Design the front one of two upright masts that carry a seat and a swaying shoulder frame. Heights are from its foot, on a base rail; it is centred on the machine's middle.

- 50 and 120: M6 bolts from side to side, through gussets on both flanks.
- 370: a 45° strut meets the front face; its bracket has M6 screws at 400, 15 to each side.
- 670: a 25 mm seat post passes from front to rear, with an M8 cross bolt.
- 970: two fitted 10 mm screws from front to rear, 15 to each side, hold a crossbar.
- 1,195: the sway axis, a pair of pressed 16 mm sleeves from front to rear. A rail passes 40 above it and sways 12° each way.

The second mast's centre is 95 behind. The seat post presses down with 2,950 N. Indoor use; one a year.

The screws in pairs 30 apart suggest a 30 x 60 slotted profile with its wide side to the front: each pair falls on the two cells, and the strut's bracket takes slot nuts. 6063-T6 is the usual alloy for it.

The 25 mm seat hole goes through the middle, between the cells, and leaves 17.5 mm on each side. The post bears there on front and rear walls of 2.2 mm, which are 21.8 wide between the slots: 2,950 N over 21.8 x 4.4 mm is 31 MPa.

The seat, crossbar and sleeve holes are reamed, because they place other pieces. The bolt holes are plain clearance.

I saw it to 1,215. That leaves 20 mm above the sway axis, enough metal round the 16 mm bore. At 12° the rail is still about 34 mm above the axis over the mast's corner, so it passes clear.

The part in build123d (millimetres):

```python
"""Front mast. z counts from the floor and the foot is at z = 275, so a height from the foot is z - 275."""

import math
from typing import NamedTuple
from build123d import *

X, Y, Z = Vector(1, 0, 0), Vector(0, 1, 0), Vector(0, 0, 1)
HANGING = (Align.CENTER, Align.CENTER, Align.MAX)
CLEAR = {3: 3.4, 4: 4.5, 5: 5.5, 6: 6.6, 8: 9}  # clearance holes
HIP_Y = -15
HIP_Z = 1215
SPREAD_Z = HIP_Z + 30
THIGH, SHANK = 410, 450
WAIST_Z = 1470
SHOULDER_Y = 30


class Series(NamedTuple):
    """A family of slotted aluminium profile, with the slot nut and screw seat that suit it."""
    size: float
    slot: float
    lip: float
    room: float
    floor: float
    web: float
    corner: float
    core: float
    core_thread: int
    nut_thread: int
    sink: float


S30 = Series(size=30, slot=8.2, lip=2.2, room=16.5, floor=6, web=1.6, corner=2, core=6.8, core_thread=8, nut_thread=6, sink=9)
S20 = Series(size=20, slot=6.2, lip=1.8, room=11, floor=4.5, web=1.2, corner=1.5, core=4.2, core_thread=5, nut_thread=5, sink=0)
SINK_D, CORE_TAP = 9, 2.5  # seat of an M5 cap screw; depth of a tapped core, in diameters


class Pivot(NamedTuple):
    """A hinge: two cheeks or plates carry ball bearings, and a shoulder screw clamps the next link, hub thick, between them."""
    name: str
    hub: float
    bearing: str
    pin: float
    seat: float
    wide: float
    ring: float
    thread: int
    spacer: float
    sleeve: float
    flange: float
    cheek: float
    head: float


LEG = Pivot("Leg", S30.size, "6000", pin=10, seat=26, wide=8, ring=15.1, thread=8, spacer=2.5, sleeve=16, flange=25, cheek=12, head=20)
ARM = Pivot("Arm", S20.size, "608", pin=8, seat=22, wide=7, ring=12.5, thread=6, spacer=2, sleeve=11, flange=18, cheek=10, head=17)
CHEEK_GAP = 36
CHEEK_BOLTS = (53, 103)
CHEEK_BOLT = 6
KNEE_HORN = 30
CLEVIS_SCREW = 9
HIP_ANCHOR, HIP_LEVER, KNEE_LEVER = 335, 90, 247
SHOULDER_ANCHOR = 255
WAIST_ANCHOR_Z, WAIST_LEVER = 1303, 72
DECK_Z = 275
RAIL = 255
MAST_Y = (160, 255)
MAST_TOP = 1490
RAIL_IN = RAIL - S30.size / 2
MAST_FRONT, MAST_REAR = MAST_Y[0] - S30.size / 2, MAST_Y[1] + S30.size / 2
CELLS = (-S30.size / 2, S30.size / 2)
GUSSET_HOLES = (50, 120)
STRUT_ANGLE = 45
STRUT_Y = -225
STRUT_RUN = MAST_FRONT - STRUT_Y
CROSSBAR_T = 21
CROSSBAR_END = 12
FORK_OFFSET = CROSSBAR_T - CROSSBAR_END / 2
FORK_Y = (MAST_FRONT - FORK_OFFSET, MAST_REAR + FORK_OFFSET)
ANCHOR_Z = 1094
LINK_END = HIP_ANCHOR + 32
LINK_DROP = 185
BRACE_OVER = 18
BRACE_TOP, BRACE_FOOT = Vector(0, FORK_Y[0] - HIP_Y, S30.size), Vector(0, LINK_END + S30.size / 2, -LINK_DROP)
BRACE_LONG = round((BRACE_FOOT - BRACE_TOP).length, 1)
SEAT_D = 25
SEAT_Z = 945
SOLE_WIDE = 135
PACK_X, PACK_Z, PACK_CROSS_Z, POST_TOP = 140, (1520, 1660), (1540, 1640), 1722
PACK_REAR = MAST_Y[1] + S20.size / 2
PACK_CELLS = (-S20.size / 2, S20.size / 2)
WING_T = 10
WING_BOLTS = (1682, 1710)
WING_Y = [y - (S20.size + WING_T) / 2 for y in MAST_Y]
UPRIGHT_X = 45
STUB_X = 110
STUB_LONG = 60


class Hole(NamedTuple):
    """A cross hole in a bar, drilled from the face that looks along way, with a seat sink deep."""
    z: float
    way: Vector
    d: float
    off: float = 0
    sink: float = 0
    reamed: bool = False


class Bar(NamedTuple):
    """A length of profile along z, cells wide in x. tapped: -1 for the start, 1 for the end. heavy: more wall round the closed cell."""
    series: Series
    cells: int
    start: float
    end: float
    holes: list = []
    tapped: tuple = ()
    mitre: float = 0
    heavy: float = 0


def cheek_holes(z):
    return [Hole(z + at, X, CLEAR[CHEEK_BOLT]) for at in CHEEK_BOLTS]


def clevis_holes(series, z, face):
    return [Hole(z + s * CLEVIS_SCREW, -face, CLEAR[5], sink=series.sink) for s in (1, -1)]


def spacer_hole(pivot, z=0, way=X):
    return [Hole(z, way, pivot.sleeve, reamed=True)]


BAR_HOLE = 8.5  # M8 through a profile
HEAVY_WALL = 3  # the heavy 30 x 60 profile has the same outside, and this much more wall inside
MAST_HOLES = ([Hole(DECK_Z + z, X, CLEAR[6]) for z in GUSSET_HOLES] + [Hole(SPREAD_Z, Y, LEG.pin, x, reamed=True) for x in CELLS] + spacer_hole(LEG, WAIST_Z, Y)
              + [Hole(SEAT_Z, X, CLEAR[8]), Hole(SEAT_Z, Y, SEAT_D, reamed=True)])
SPINE_HOLES = [Hole(x, X, CLEAR[5]) for x in PACK_CELLS]
REAR_WALL_HOLES = [Hole(s * x, way, CLEAR[5]) for s in (1, -1) for x, way in ((UPRIGHT_X, X), (STUB_X, Y))]
BARS = {
    "Front rail": Bar(S30, 1, -RAIL - S30.size / 2, RAIL + S30.size / 2, [Hole(x, X, BAR_HOLE) for x in CELLS]),
    "Rear rail": Bar(S30, 1, -RAIL - S30.size / 2, RAIL + S30.size / 2),
    "Inner rail": Bar(S30, 1, -RAIL_IN, RAIL_IN),
    "Spine": Bar(S30, 2, -RAIL_IN, MAST_FRONT, tapped=(-1,)),
    "Front mast": Bar(S30, 2, DECK_Z, MAST_TOP, MAST_HOLES),
    "Rear mast": Bar(S30, 2, DECK_Z, MAST_TOP, MAST_HOLES + [Hole(ANCHOR_Z, Y, LEG.pin, x, reamed=True) for x in CELLS] + clevis_holes(S30, WAIST_ANCHOR_Z, X)),
    "Strut": Bar(S30, 2, S30.size / 2, STRUT_RUN / math.cos(math.radians(STRUT_ANGLE)) - S30.size / 2, mitre=STRUT_ANGLE),
    # The closed cell of the heavy double profile bears the twist of the hip spread, and of a step on the sole; cheeks on its lower half, forks across both
    "Hip bar": Bar(S30, 2, CHEEK_GAP, LINK_END, [Hole(z, Y, CLEAR[CHEEK_BOLT], CELLS[1]) for z in CHEEK_BOLTS] + clevis_holes(S30, HIP_ANCHOR, X)
                   + [Hole(y - HIP_Y, Y, BAR_HOLE, x) for y in FORK_Y for x in CELLS], tapped=(1,), heavy=HEAVY_WALL),
    "Hip drop bar": Bar(S30, 1, -LINK_DROP - BRACE_OVER, 1.5 * S30.size, [Hole(z, Y, BAR_HOLE) for z in (0, S30.size)] + [Hole(-LINK_DROP, X, BAR_HOLE)]),
    "Hip brace": Bar(S30, 1, -BRACE_OVER, BRACE_LONG + BRACE_OVER, [Hole(z, X, BAR_HOLE) for z in (0, BRACE_LONG)]),
    "Thigh bar": Bar(S30, 1, CHEEK_GAP - THIGH, LEG.head, spacer_hole(LEG) + cheek_holes(-THIGH) + clevis_holes(S30, -HIP_LEVER, Y) + clevis_holes(S30, CHEEK_BOLTS[0] - THIGH, Y)),
    "Shank bar": Bar(S30, 1, -SHANK, KNEE_HORN, spacer_hole(LEG) + clevis_holes(S30, -KNEE_LEVER, Y), tapped=(-1,)),
    "Sole bar": Bar(S30, 1, -S30.size / 2, SOLE_WIDE - S30.size / 2, [Hole(0, X, BAR_HOLE)]),
    "Pack rail": Bar(S20, 1, S20.size / 2 - PACK_X, PACK_X - S20.size / 2, tapped=(-1, 1)),
    "Pack lever rail": Bar(S20, 1, S20.size / 2 - PACK_X, PACK_X - S20.size / 2, clevis_holes(S20, WAIST_LEVER, -X) + REAR_WALL_HOLES, tapped=(-1, 1)),
    "Pack top rail": Bar(S20, 1, S20.size / 2 - PACK_X, PACK_X - S20.size / 2, SPINE_HOLES, tapped=(-1, 1)),
    "Pack rear rail": Bar(S20, 1, S20.size / 2 - PACK_X, PACK_X - S20.size / 2, SPINE_HOLES + REAR_WALL_HOLES, tapped=(-1, 1)),
    "Pack cross rail": Bar(S20, 1, MAST_Y[0] + S20.size / 2, MAST_Y[1] - S20.size / 2, tapped=(-1, 1)),
    "Pack spine": Bar(S20, 2, PACK_Z[0] + S20.size / 2, PACK_Z[1] - S20.size / 2, tapped=(1,)),
    "Pack post": Bar(S20, 1, PACK_Z[0] - S20.size / 2, POST_TOP, [Hole(z, X, CLEAR[5]) for z in PACK_Z] + [Hole(z, Y, CLEAR[5]) for z in PACK_CROSS_Z + WING_BOLTS]),
    "Pack upright": Bar(S20, 1, PACK_Z[0] + S20.size / 2, PACK_Z[1] - S20.size / 2, tapped=(-1, 1)),
    "Pack stub": Bar(S20, 1, PACK_REAR, PACK_REAR + STUB_LONG, tapped=(-1, 1)),
    "Shoulder bar": Bar(S20, 1, -ARM.head, SHOULDER_ANCHOR + 20, spacer_hole(ARM) + clevis_holes(S20, SHOULDER_ANCHOR, Y)
                        + [Hole(y - SHOULDER_Y, X, CLEAR[5]) for y in WING_Y]),
}


def facing(point, z_dir, x_dir=None):
    """A place at point, with its z along z_dir."""
    return Location(Plane(origin=point, x_dir=x_dir, z_dir=z_dir))


def cell_centres(series, cells):
    return [(k - (cells - 1) / 2) * series.size for k in range(cells)]


def profile(series, cells, heavy=0):
    """The section of a slotted profile, one or two cells wide."""
    half, under = series.size / 2, series.size / 2 - series.lip
    flank = [(series.slot / 2, half), (series.slot / 2, under), (series.room / 2, under),
             (series.room / 2, series.room / 2 + series.web), (series.floor - series.web, series.floor)]
    centres = cell_centres(series, cells)
    slots = [Pos(x, 0) * Rot(0, 0, turn) for x in centres for turn in (0, 180)] + [Pos(centres[0], 0) * Rot(0, 0, 90), Pos(centres[-1], 0) * Rot(0, 0, -90)]
    with BuildSketch() as section:
        RectangleRounded(series.size * cells, series.size, series.corner)
        with Locations(*slots):
            Polygon(*flank[::-1], *[(-x, y) for x, y in flank], align=None, mode=Mode.SUBTRACT)
        with Locations(*[Pos(x, 0) * Rot(0, 0, 40) for x in centres]):
            Circle(series.core / 2, mode=Mode.SUBTRACT)
        if cells == 2:
            neck, belly, roof = half - series.room / 2 - series.web - heavy, half - series.floor - heavy, under - heavy
            side = [(neck, -roof), (neck, -series.room / 2), (belly, series.web - series.floor),
                    (belly, series.floor - series.web), (neck, series.room / 2), (neck, roof)]
            Polygon(*side, *[(-x, -y) for x, y in side], align=None, mode=Mode.SUBTRACT)
    return section.sketch


def hole_mouth(bar, hole):
    """Where a cross hole starts, and how far it is through."""
    through = bar.series.size * (bar.cells if hole.way.X else 1)
    return hole.way * through / 2 + X * hole.off + Z * hole.z, through


name = "Front mast"

bar = BARS[name]
spare = bar.series.size if bar.mitre else 0
with BuildPart() as part:
    with BuildSketch(Plane.XY.offset(bar.start - spare)):
        add(profile(bar.series, bar.cells, bar.heavy))
    extrude(amount=bar.end - bar.start + 2 * spare)
    if bar.mitre:
        lean = math.tan(math.radians(bar.mitre))
        split(bisect_by=Plane((0, 0, bar.start), z_dir=(0, lean, 1)))
        split(bisect_by=Plane((0, 0, bar.end), z_dir=(0, lean, -1)))
    for hole in bar.holes:
        mouth, through = hole_mouth(bar, hole)
        with Locations(facing(mouth, hole.way)):
            Cylinder(hole.d / 2, through, align=HANGING, mode=Mode.SUBTRACT)
            if hole.sink:
                Cylinder(SINK_D / 2, hole.sink, align=HANGING, mode=Mode.SUBTRACT)
    for end in bar.tapped:
        with Locations(*[facing((x, 0, bar.end if end > 0 else bar.start), Z * end) for x in cell_centres(bar.series, bar.cells)]):
            Cylinder(bar.series.core_thread / 2, CORE_TAP * bar.series.core_thread, align=HANGING, mode=Mode.SUBTRACT)

result = part.part
```
